- Keeps the two cheeks of a wheel arm apart where a hub motor's axle is clamped through them.
- Datum: the axle's axis.
- The cheeks' inner faces are 56 mm apart. Each has a hole 14.2 mm across, with flats, for the axle.
- The axle is 14 mm across, with two flats, and passes through the part.
- An M14 nut pulls the axle's shoulder and both cheeks together. Its tightening torque can be set to suit.
- The cheeks' flats take the motor's torque, so none reaches this part.
- A coil spring, 30 mm across, stands upright between the cheeks with its axis 28 mm ahead of the datum.
- Floor water and detergent reach it.
- Two per machine, 4,000 a year.

Without a spacer the nut would bend the cheeks inward. A plain tube in compression is enough, sawn to 56 mm and tumbled to clear the burrs.

The spring comes within 13 mm of the axis. An outside diameter of 18 mm leaves 4 mm between them. The 15 mm bore passes over the 14 mm axle with 0.5 mm all round, and its rim lies wholly on the metal round the cheek's hole.

The 1.5 mm wall has a section of 78 mm². At a yield of about 205 MPa it carries 16 kN, which an M14 nut reaches at roughly 45 N m. The tightening torque must stay well below that.

Stainless 304 needs no coating, which the clamped ends would crush.

The model, in CadQuery:

```python
"""Axle spacer."""

import cadquery as cq

ARM_X = (122, 186)
ARM_T = 4

SPACER_D, SPACER_BORE, SPACER_L = 18, 15, ARM_X[1] - ARM_X[0] - 2 * ARM_T

result = cq.Workplane("XY").circle(SPACER_D / 2).circle(SPACER_BORE / 2).extrude(SPACER_L)
```
